Two columns carry the fixed beam of an engraving machine, one on each side of a moving table. Measure outward from the table's edge, up from the bed, and fore and aft from the column's middle. The bed offers a flat pad from 2 to 33 mm outward and 170 mm long. The beam's underside is 158 mm up and is solid for at least 17 mm either way from the middle. On the left, six cables with diameters adding up to 28 mm rise from an opening in the bed 50 mm long, which reaches 25 mm outward, and must pass up beside the beam. Each column takes 100 N sideways at the beam and 50 N m fore and aft. A sheet cover on the outer side is held by four M4 screws, 29 mm either way from the middle, 20 and 110 mm up. The place must survive refitting. 300 columns a year are needed, in a room with chips and dust.

Stiffness and a hollow for cables suggest a casting, and 300 a year pay for a simple pattern. I use grey iron, 30 mm thick, with its inner face 3 mm from the table.

- The outline runs from a 162 mm foot to a 74 mm head.
- A pocket 44 mm wide, open outward and at the foot, carries the cables. A 7 mm web closes it toward the table, but for two 6.6 mm holes for cable ties; plug any that stays empty, against chips. Four M4 threads in the outer face hold the cover.
- Sideways, the narrow section has about 99,000 mm⁴. As a free cantilever, 100 N over 158 mm moves the top 0.012 mm.
- Outer sides have 1° of draft and the pocket 2°. Foot, toe tops, head and the inside of the 12 mm roof are milled.
- Four M6 screws hold the foot and two M8 the beam. One 6 mm dowel below and two above restore the position. The lower one stands 42 mm forward of the middle on the left, in a round hole in the bed, and 42 mm behind it on the right, in a slot that runs sideways; so the bed places and squares both columns once the beam joins them.
- The beam's holes lie evenly about the middle, within 15 mm of it, so the same column turned round fits the other side.

The model, in FreeCAD:

```python
"""Column, lying on its inner face: x runs fore and aft from its middle, y up from the bed, z outward from the inner face, which is 3 mm from the table's edge."""

import math
import FreeCAD as App
import Part
from FreeCAD import Vector

Y = Vector(0, 1, 0)
Z = Vector(0, 0, 1)


def grid(xs, ys, zs):
    return [Vector(x, y, z) for x in xs for y in ys for z in zs]


def both(size, middle=0):
    return middle - size, middle + size


PITCH = {3: 0.5, 4: 0.7, 5: 0.8, 6: 1, 8: 1.25, 10: 1.5, 12: 1.75}
CLEAR = {3: 3.4, 4: 4.5, 5: 5.5, 6: 6.6, 8: 9, 10: 11, 12: 13.5}
DOWEL = 6
DOWEL_IN = 8
TIGHT = -0.01
CAST_FILLET = 3
WAY_W = 44
COLUMN_T = 30
COLUMN_H = 158
COLUMN_FOOT, TOE_H, COLUMN_ROOT, COLUMN_HEAD, COLUMN_NECK = 162, 22, 118, 74, 14
COLUMN_WEB, COLUMN_ROOF, COLUMN_CORNER = 7, 12, 4.5
FOOT_BOLTS = grid(both(70), [0], both(9, COLUMN_T / 2))
FOOT_DOWEL = Vector(42, 0, COLUMN_T / 2)
BEAM_DOWELS, BEAM_BOLTS = grid(both(12), [COLUMN_H], [7]), grid(both(9), [COLUMN_H], [17])
COLUMN_SCREWS = grid(both(29), (20, 110), [COLUMN_T])
COLUMN_TIES = grid([0], (35, 105), [0])


def drill(shape, d, spots, way, depth):
    return shape.cut([Part.makeCylinder(d / 2, depth, p, way) for p in spots])


def tap(shape, m, spots, way, depth):
    """A blind thread, with the core hole that runs on under it."""
    shape = drill(shape, m, spots, way, depth)
    return drill(shape, round(m - PITCH[m] + 0.04, 1), spots, way, depth + 2 * PITCH[m])


def ream(shape, d, spots, way, depth):
    """A dowel's hole, with the drill's point under it."""
    core = round(d - 0.2, 1) / 2
    shape = drill(shape, d, spots, way, depth)
    shape = drill(shape, 2 * core, spots, way, depth + 0.5)
    return shape.cut([Part.makeCone(core, 0, 0.6 * core, p + way * (depth + 0.5), way) for p in spots])


def outline(corners, z):
    """A closed wire at height z through corners (x, y) or (x, y, radius)."""
    points = [Vector(c[0], c[1], z) for c in corners]
    stops = []
    for i, (p, c) in enumerate(zip(points, corners)):
        if len(c) > 2:
            r = c[2]
            back = (points[i - 1] - p).normalize()
            on = (points[(i + 1) % len(points)] - p).normalize()
            half = back.getAngle(on) / 2
            middle = (back + on).normalize()
            reach = r / math.tan(half)
            stops.append((p + back * reach, p + middle * (r / math.sin(half) - r), p + on * reach))
        else:
            stops.append((p,))
    edges = []
    for stop, following in zip(stops, stops[1:] + stops[:1]):
        if len(stop) == 3:
            edges.append(Part.Arc(*stop).toShape())
        edges.append(Part.LineSegment(stop[-1], following[0]).toShape())
    return Part.Wire(edges)


def square(xs, ys, r=0):
    return [(x, y, r) if r else (x, y) for x, y in ((xs[0], ys[0]), (xs[1], ys[0]), (xs[1], ys[1]), (xs[0], ys[1]))]


def inset(corners, by):
    """The corners of an outline, drawn anticlockwise, with every side moved in."""
    points = [Vector(c[0], c[1], 0) for c in corners]
    lefts = [Z.cross((b - a).normalize()) for a, b in zip(points, points[1:] + points[:1])]
    moves = [(a + b) * (by / (1 + a.dot(b))) for a, b in zip([lefts[-1], *lefts], lefts)]
    return [(x + move.x, y + move.y, *rest) for (x, y, *rest), move in zip(corners, moves)]


def drafted(corners, at, zs, angle):
    """A cast shape between two heights, with that outline at one height. A positive angle narrows it upward."""
    return Part.makeLoft([outline(inset(corners, (z - at) * math.tan(math.radians(angle))), z) for z in zs], True, True)


def cast_pocket(corners, mouth, floor, draft):
    """A pocket with that outline at its mouth, and a fillet round its floor."""
    pocket = drafted(corners, mouth, (floor, mouth), -draft)
    return pocket.makeFillet(CAST_FILLET, [e for e in pocket.Edges if abs(e.CenterOfMass.z - floor) < 0.001])


def column_casting(stock=2):
    """The column as cast, lying on its inner face; foot, toes and head have stock."""
    half = [(COLUMN_FOOT / 2, -stock), (COLUMN_FOOT / 2, TOE_H + stock), (COLUMN_ROOT / 2, TOE_H + stock, 5), (COLUMN_HEAD / 2, COLUMN_H - COLUMN_NECK, 20), (COLUMN_HEAD / 2, COLUMN_H + stock)]
    column = drafted(half + [(-x, *rest) for x, *rest in half[::-1]], 0, (0, COLUMN_T), 1)
    return column.cut(cast_pocket(square(both(WAY_W / 2), (-20, COLUMN_H - COLUMN_ROOF - stock), 5), COLUMN_T, COLUMN_WEB, 2))


def column_cuts():
    """Where the column is milled: each cut's outline, and the height that it goes down to."""
    toe = COLUMN_ROOT / 2 + 1
    return [
        (square(both(COLUMN_FOOT), (-20, 0)), 0),
        (square(both(COLUMN_FOOT), (COLUMN_H, COLUMN_H + 20)), 0),
        (square((toe, COLUMN_FOOT), (TOE_H, TOE_H + 20), COLUMN_CORNER), 0),
        (square((-COLUMN_FOOT, -toe), (TOE_H, TOE_H + 20), COLUMN_CORNER), 0),
        (square(both(WAY_W / 2 - 1), (COLUMN_H - COLUMN_ROOF - 20, COLUMN_H - COLUMN_ROOF), COLUMN_CORNER), COLUMN_WEB + CAST_FILLET),
    ]


column = column_casting()
for corners, floor in column_cuts():
    column = column.cut(Part.Face(outline(corners, floor)).extrude(Z * COLUMN_T))
column = drill(column, CLEAR[6], FOOT_BOLTS, Y, TOE_H)
column = ream(column, DOWEL + TIGHT, [FOOT_DOWEL], Y, DOWEL_IN)
column = ream(column, DOWEL + TIGHT, BEAM_DOWELS, -Y, DOWEL_IN)
column = drill(column, CLEAR[8], BEAM_BOLTS, -Y, COLUMN_ROOF)
column = drill(column, CLEAR[6], COLUMN_TIES, Z, COLUMN_WEB)
column = tap(column, 4, COLUMN_SCREWS, -Z, 9)

result = column
Part.show(result)
```
